The controller of an outdoor cleaning robot lies in a moulded box that must stay dust-tight and hose-proof (IP65). Design the part that closes its top.

- Box rim: 168 × 218 mm outside, corner radius 14 mm; opening 132 × 182 mm.
- Seats for 4.2 mm tapping screws, from the box's centre: x ±77 at y −85, 0 and 85; x 0 at y ±102. Each seat is 7.5 mm across and stands 1.4 mm above the rim.
- A 2 mm sponge gasket covers the rim and is squeezed to the seats' height. It pushes back with about 0.05 N/mm².
- A solar panel hangs overhead: part and screw heads have 15 mm above the seats.
- Air up to 45 °C.
- Opened for repairs, so it must survive many refits.
- 1,500 a year.

The seal depends on even pressure between the screws, so stiffness sets the thickness. The gasket is 18 mm wide and pushes with 0.05 × 18 = 0.9 N/mm. Over the longest pitch of 85 mm, a 3 mm aluminium strip held at both ends bows about 0.04 mm, against a squeeze of 0.6 mm.

A flat plate is enough. It is laser cut from 5052-H32, which needs no mould and doesn't creep under the screw heads in the heat. At 3 mm it leaves 12 mm for the heads below the panel.

The outline follows the rim, 168 × 218 mm with 14 mm corners, so no edge overhangs to catch a sleeve or hold water against the gasket. Eight 5 mm holes give the 4.2 mm screws 0.4 mm of play all round, for the moulding's shrinkage and the different growth of plastic and metal. The lid lands on the raised seats, so a fitter can't overtighten the gasket.

The part in build123d (millimetres):

```python
"""Box lid."""

from build123d import *

CASE_SIZE = (140, 190, 52)
CASE_WALL = 4
CASE_R = 10
CASE_FLANGE = 14
LID_T = 3
LID_SCREW_PITCH = 100
LID_SEAT_D = 7.5


def case_flange(size):
    with BuildSketch() as flange:
        RectangleRounded(size[0] + 2 * CASE_FLANGE, size[1] + 2 * CASE_FLANGE, CASE_R + 4)
    return flange.sketch


def case_mouth(size):
    with BuildSketch() as mouth:
        RectangleRounded(size[0] - 2 * CASE_WALL, size[1] - 2 * CASE_WALL, CASE_R - CASE_WALL)
    return mouth.sketch


def lid_screws(size):
    w, length, _ = size
    spans = round(length / LID_SCREW_PITCH)
    sides = [(side * (w + CASE_FLANGE) / 2, (k / spans - 0.5) * (length - 2 * CASE_R)) for side in (-1, 1) for k in range(spans + 1)]
    return sides + [(0, way * (length + CASE_FLANGE) / 2) for way in (-1, 1)]


size = CASE_SIZE
t = LID_T
ring = False

with BuildPart() as lid:
    with BuildSketch():
        add(case_flange(size))
        if ring:
            add(case_mouth(size), mode=Mode.SUBTRACT)
        with Locations(*lid_screws(size)):
            Circle(LID_SEAT_D / 2 + 0.25 if ring else 2.5, mode=Mode.SUBTRACT)
    extrude(amount=t)

result = lid.part
```
